Motor-side half of a mecanum wheel, 37 mm across; 10,000 a year. Datum: wheel centre, z along the axle toward the motor, mm.

- Shaft: D section, 3 across and 2.5 over the flat, its tip at z 4.1. It drives with up to 0.035 N m. The wheel must come off for repairs.
- Motor housing: a wall at z 12.3.
- Six rollers, axes 13.5 from the axle, at 45° like a right-hand thread. Each is 10 across at its middle, 5.4 at its ends and 25 long, on a fixed pin of 1.5 × 27.4. This half holds one end of each pin.
- Outer half: three bosses 4.4 across, on a 4.8 radius and 30° off the rollers' middles, reach to z 1. Screws of 2.2 × 8 enter them from the motor side.
- Rollers are laid in by hand before the outer half goes on.
- Load: 17 N at the rollers. Hard floors.

The slanted pins are the difficulty: closed round seats would need a side core for each. I leave each seat open along the axle, 1.6 mm wide with a vee at its end, and let the outer half, which holds the pin's other end in a like seat, keep the pin in. A plain two-plate mould then makes the hub in ABS.

The rim has a radius of 18 mm, which holds the pin ends and still clears the floor by 0.5 mm. The back face lies at z 11.7, 0.6 mm from the housing. Six small cradles carry the rollers during assembly; each is cut to clear its roller once that runs on its pin.

The shaft enters a blind bore 7.6 mm deep and stops on its floor, which sets the wheel's place. Three crush ribs on the round side take up the play, and the flat carries the torque. A 1.6 mm vent lets air out as the wheel is pressed on.

The screw heads sink in to z 2.5, so 6.5 mm of each screw enters the outer half. Shallow sockets centre its bosses.

The part in CadQuery (millimetres):

```python
"""Inner hub RH."""

import math
import cadquery as cq

DRAFT = 1
DEEP_DRAFT = 0.6  # on tall walls that locate something
TAP_CLEAR = 2.5
TAP_RECESS = 4.6
TAP_BOSS = 4.4
WHEEL_R = 18.5
WHEEL_X = 25.7  # middle of the rollers
ROLLERS, ROLLER_SLANT = 6, 45
ROLLER_D, ROLLER_END_D, ROLLER_L = 10, 5.4, 24.2
ROLLER_CIRCLE = WHEEL_R - ROLLER_D / 2
ROLLER_GAP = 0.4
ROLLER_END_PLAY = 0.2
CORE_L = 25
PIN_D = 1.5
PIN_L = 27.4
PIN_SEAT = 1.6
PIN_END_PLAY = 0.1
SEAT_LEAD_IN = 0.2
CRADLE_X, CRADLE_Y, CRADLE_W, CRADLE_T, CRADLE_Z = 13.6, 1, 5.6, 1.2, 4.8
RIM_R, RIM_INNER_R, RIM_Z = 18, 14.5, 7.5
CAP_Z = 12.7
HUB_Z, HUB_INNER_Z, HUB_EDGE = 11.7, 10.2, 0.6
HUB_SCREW_R, HUB_CUP_D, HUB_BOSS_D, HUB_SEAT, HUB_SPIGOT = 4.8, 6.6, 6, 2.5, 1
HUB_PLAY, HUB_RIB_D, HUB_PRESS, HUB_VENT = 0.06, 0.6, 0.2, 1.6  # the D bore's crush ribs stand HUB_PRESS closer than the shaft is thick
SHAFT_D = 3
SHAFT_FLAT = 2.5
SHAFT_L = 10
GEARBOX_X = 11.6  # its outer plate


def lean(height, angle=DRAFT):
    return abs(height) * math.tan(math.radians(angle))


def taper(d0, d1, z0, z1):
    """A round post or hole along z: d0 at z0, d1 at z1."""
    low, high = (d0, d1) if z0 < z1 else (d1, d0)
    bottom, height = min(z0, z1), abs(z1 - z0)
    if low == high:
        return cq.Workplane("XY", origin=(0, 0, bottom)).circle(low / 2).extrude(height)
    return cq.Workplane(obj=cq.Solid.makeCone(low / 2, high / 2, height, cq.Vector(0, 0, bottom)))


def post(d, z0, z1, draft=0.0):
    return taper(d, d - 2 * lean(z1 - z0, draft), z0, z1)


def bore(d, z0, z1, draft=0.0):
    """A hole of d at z0 that widens toward z1."""
    return taper(d, d + 2 * lean(z1 - z0, draft), z0, z1)


def ring(part, radius, count, start=0):
    """Copies of a part, turned about z."""
    shape = part.val()
    return cq.Workplane("XY").polarArray(radius, start, 360, count).eachpoint(lambda loc: shape.moved(loc))


def barrel(gap, edge, length):
    """A roller, gap larger all round. One arc keeps the wheel's envelope round."""
    rise = (ROLLER_D - ROLLER_END_D) / 2
    arc = ((ROLLER_L / 2) ** 2 + rise ** 2) / (2 * rise) + gap
    half, middle = length / 2, ROLLER_D / 2 + gap
    end = middle - arc + math.sqrt(arc ** 2 - half ** 2)
    section = (
        cq.Sketch()
        .arc((end, -half), (middle, 0), (end, half))
        .segment((end, half), (0, half))
        .segment((0, half), (0, -half))
        .segment((0, -half), (end, -half))
        .assemble()
        .vertices(">X")
        .fillet(edge)
    )
    return cq.Workplane("XZ").placeSketch(section).revolve(360, (0, 0, 0), (0, 1, 0))


def roller_room():
    """What the first roller and its pin take out of a rim. The pin's seat is open along the axle, so it needs no side core; its end is a vee that holds the pin's tip."""
    tip, thrust = (PIN_L + PIN_END_PLAY) / 2, CORE_L / 2 + ROLLER_END_PLAY
    slant = math.radians(ROLLER_SLANT)
    reach = tip * math.sin(slant) + PIN_D / 2 * math.cos(slant)
    place = cq.Location((ROLLER_CIRCLE, 0, 0)) * cq.Location((0, 0, 0), (1, 0, 0), -ROLLER_SLANT)

    below = PIN_D / 2 + 0.02
    vee = cq.Workplane("XY").box(4, 6 + below, tip, centered=False).translate((-2, -below, 0))
    seat = (
        cq.Workplane("XY", origin=(0, 0, RIM_Z - 1))
        .center(ROLLER_CIRCLE, reach - 2)
        .slot2D(4, PIN_SEAT, 90)
        .extrude(CAP_Z - RIM_Z)
        .intersect(cq.Workplane(obj=vee.val().moved(place)))
    )
    clear = barrel(ROLLER_GAP, 0.7, 2 * thrust).union(
        taper(PIN_SEAT + 2 * SEAT_LEAD_IN, PIN_SEAT - 0.2, thrust, thrust + SEAT_LEAD_IN + 0.1)
    )
    return seat.union(cq.Workplane(obj=clear.val().moved(place)))


def wheel_disc(outer_z, edge):
    """The outside of a wheel plate and its rim."""
    return post(2 * RIM_R, RIM_Z, outer_z, DRAFT).edges(">Z").fillet(edge)


def rim_recess(inner_z):
    """The room inside a wheel plate's rim."""
    return post(2 * RIM_INNER_R, RIM_Z, inner_z, 4).edges(">Z").fillet(0.6)


def make_inner_hub():
    """z = 0 is the middle of the rollers, and z points toward the motor. The cap is the wheel's outer half."""
    hub = wheel_disc(HUB_Z, HUB_EDGE).cut(rim_recess(HUB_INNER_Z))

    # each roller rests in a cradle until the cap is on, and then runs clear of it
    cradle = (
        cq.Workplane("XY", origin=(0, 0, HUB_INNER_Z))
        .center(CRADLE_X, -CRADLE_Y)
        .rect(CRADLE_W, CRADLE_T)
        .extrude(CRADLE_Z - HUB_INNER_Z, taper=DEEP_DRAFT)
    )
    hub = hub.union(ring(cradle, 0, ROLLERS))
    hub = hub.cut(ring(roller_room(), 0, ROLLERS))
    hub = hub.union(post(HUB_BOSS_D, HUB_INNER_Z, 0, DEEP_DRAFT))

    cup = post(HUB_CUP_D + 2 * lean(HUB_INNER_Z, DEEP_DRAFT), HUB_INNER_Z, 0, DEEP_DRAFT)
    hub = hub.union(ring(cup, HUB_SCREW_R, 3, -30))
    for hole in (
        bore(TAP_RECESS - 0.1, HUB_SEAT, HUB_Z, DEEP_DRAFT),
        bore(TAP_CLEAR, 0, HUB_SEAT),
        taper(TAP_BOSS + 0.3, TAP_BOSS + 0.1, 0, HUB_SPIGOT),  # locates the cap's boss
    ):
        hub = hub.cut(ring(hole, HUB_SCREW_R, 3, -30))

    # N20 D shaft, 3 x 2.5; its tip stops on the floor
    rib_r = (SHAFT_D - HUB_PRESS + HUB_RIB_D) / 2
    d_bore = (
        cq.Sketch()
        .circle((SHAFT_D + HUB_PLAY) / 2)
        .push([(0, -SHAFT_FLAT)])
        .rect(2 * SHAFT_D, SHAFT_D, mode="s")
        .reset()
        .push([(rib_r, 0), (0, rib_r), (-rib_r, 0)])  # crush ribs
        .circle(HUB_RIB_D / 2, mode="s")
        .reset()
    )
    shaft = (
        cq.Workplane("XY", origin=(0, 0, WHEEL_X - GEARBOX_X - SHAFT_L))
        .placeSketch(d_bore)
        .extrude(HUB_Z)
    )
    return (
        hub.cut(shaft)
        .cut(bore(HUB_VENT, 0, HUB_Z, DEEP_DRAFT))
        .cut(taper(SHAFT_D + 0.6, SHAFT_D - 1.4, HUB_Z, HUB_Z - 1))
    )


result = make_inner_hub()
```
